Each of a camera fork's two arms ends in a twin lamp, whose window needs a clamp that also forms the arm's tip. The origin is the lamp's centre on the arm's end face.

A raised oval rim, 20.6 wide and 37.6 long, stands 5.3 mm high with its long axis upright. On it lie a gasket, 1.2 mm thick when clamped, and a 2 mm window of the same outline. M3 threads sit 23.5 mm above and below the centre. The lamp's two reflectors are 15 mm across, 17 mm apart, and reach 5.9 mm from the end face.

The arm's outer face is 12.5 mm outboard. It is flat for 21 mm above and below the centre, then bevelled at 45° to a half height of 37. The corners between flat and bevel are rounded to a 7 mm radius. The camera's head turns past a plane 13.5 mm inboard and must not touch. The second arm is the first turned half a turn about the fork's axis.

Air at 0.7 bar presses the window outward, and the tip meets stones first. 100 a year.

I make the bezel symmetrical above and below the lamp, like the arm. One piece serves both arms, as it takes the same half turn as the second arm. It is milled from 6061, tumbled and anodised, as the tip takes the knocks.

It is 10 mm deep. From behind, an oval pocket 21 mm wide drops over the rim and stops 8.5 mm from the arm's face. That is 5.3 + 1.2 + 2, so the gasket is squeezed to its right thickness when the bezel sits metal to metal. The remaining 1.5 mm lip holds the window against about 48 N of air pressure. Its 18 mm wide mouth clears the 15 mm reflectors.

The inboard face lies 12.5 mm from the centre, 1 mm clear of the turning head. That leaves 2 mm of wall on each side of the pocket, but outboard the front bevel thins it to 1.1 mm at the pocket's front corner. The outline follows the arm, and the front is bevelled at its ends and outer edges, so debris slides off. Both screw heads sit in counterbores 4 mm deep.

The part in build123d (millimetres):

```python
"""Lamp bezel, as it sits on the port arm.

The origin is on the fork's axis; x runs outboard, y aft and z up.
The lamp's centre on the arm's end face is at (41.5, 16, 0).
"""

import math
from build123d import *

SIDES = (-1, 1)  # starboard, port
CLEAR = {2: 2.4, 2.5: 2.9, 3: 3.4, 4: 4.5, 5: 5.5, 6: 6.6}
LED_PITCH = 17
LAMP_DEPTH = 10
LAMP_MOUTH = 18
WINDOW_W, WINDOW_Z, WINDOW_T = 21, 6.5, 2  # the window's pocket; it stands 0.6 clear of the reflectors
WINDOW_TOP = WINDOW_Z + WINDOW_T
TIP_Y = 6
FORK_Y = 16
ARM_IN = 29
ARM_OUT = 54
FORK_HALF_H = 37
ARM_FLAT = 21
ARM_BLEND = 7
FORK_LAMP_X, BEZEL_SCREW_Z, BEZEL_SEAT = 41.5, 23.5, 4
X, Y, Z = Vector(1, 0, 0), Vector(0, 1, 0), Vector(0, 0, 1)


def across(axis, at):
    """The sketch plane across an axis; its coordinates are the other two, in the order x, y, z."""
    return Plane(axis * at, x_dir=Y if axis == X else X, z_dir=-Y if axis == Y else axis)


def facing(at, out, x=None):
    """A place whose z points along out."""
    x = x or (Y if abs(out.X) > 0.9 else X)
    return Plane(Vector(at), x_dir=x - out * x.dot(out), z_dir=out).location


def oval(width, pitch=LED_PITCH):
    with BuildSketch() as sketch:
        SlotCenterToCenter(pitch, width)
    return sketch.sketch


def outline(corners):
    """A polygon from (u, v) or (u, v, radius)."""
    if sum(a[0] * b[1] - a[1] * b[0] for a, b in zip(corners, corners[1:] + corners[:1])) < 0:
        corners = corners[::-1]
    with BuildSketch() as sketch:
        Polygon(*[c[:2] for c in corners], align=None)
        for u, v, r in (c for c in corners if len(c) == 3):
            fillet(sketch.vertices().sort_by_distance((u, v, 0))[0], r)
    return sketch.sketch


def pad(sketch, axis, start, end, mode=Mode.ADD, place=Location()):
    extrude(place * (across(axis, start) * sketch), amount=(start - end) if axis == Y else (end - start), mode=mode)


def pocket(sketch, axis, start, end, place=Location()):
    pad(sketch, axis, start, end, Mode.SUBTRACT, place)


def drill(points, way, d, depth, point=False):
    top = (Align.CENTER, Align.CENTER, Align.MIN)
    with Locations(*[facing(p, way) for p in points]):
        Cylinder(d / 2, depth, align=top, mode=Mode.SUBTRACT)
        if point:
            with Locations((0, 0, depth)):
                Cone(d / 2, 0, d / 2 * math.tan(math.radians(20)), align=top, mode=Mode.SUBTRACT)


def lamp_mouth(place):
    """A pocket over the rim, with the lip that clamps the window."""
    pocket(oval(WINDOW_W), Z, 0, WINDOW_TOP, place)
    pocket(oval(LAMP_MOUTH), Z, 0, LAMP_DEPTH, place)


def lamp_place(at, out, wires):
    return facing(at, out, wires.normalized().cross(out))


FORK_LAMPS = [lamp_place((s * FORK_LAMP_X, FORK_Y, 0), -Y, X * -s) for s in SIDES]
ARM_SECTION = [(ARM_OUT + ARM_FLAT - FORK_HALF_H, FORK_HALF_H), (ARM_OUT, ARM_FLAT, ARM_BLEND), (ARM_OUT, -ARM_FLAT, ARM_BLEND), (ARM_OUT + ARM_FLAT - FORK_HALF_H, -FORK_HALF_H)]

screws = [(FORK_LAMP_X, TIP_Y, s * BEZEL_SCREW_Z) for s in SIDES]
with BuildPart() as bezel:
    pad(outline([(ARM_IN, FORK_HALF_H), *ARM_SECTION, (ARM_IN, -FORK_HALF_H)]), Y, TIP_Y, FORK_Y)
    chamfer([e for e in bezel.faces().sort_by(Axis.Y)[0].edges() if e.center().X > ARM_IN + 1], 2)
    for s in SIDES:
        pocket(outline([(TIP_Y, s * (FORK_HALF_H - 8)), (TIP_Y + 8, s * FORK_HALF_H), (TIP_Y, s * FORK_HALF_H)]), X, ARM_IN, ARM_OUT)
    lamp_mouth(FORK_LAMPS[1])
    chamfer(bezel.faces().sort_by(Axis.Y)[0].inner_wires()[0].edges(), 0.6)
    drill(screws, Y, CLEAR[3], LAMP_DEPTH)
    drill(screws, Y, 7, BEZEL_SEAT)

result = bezel.part
```
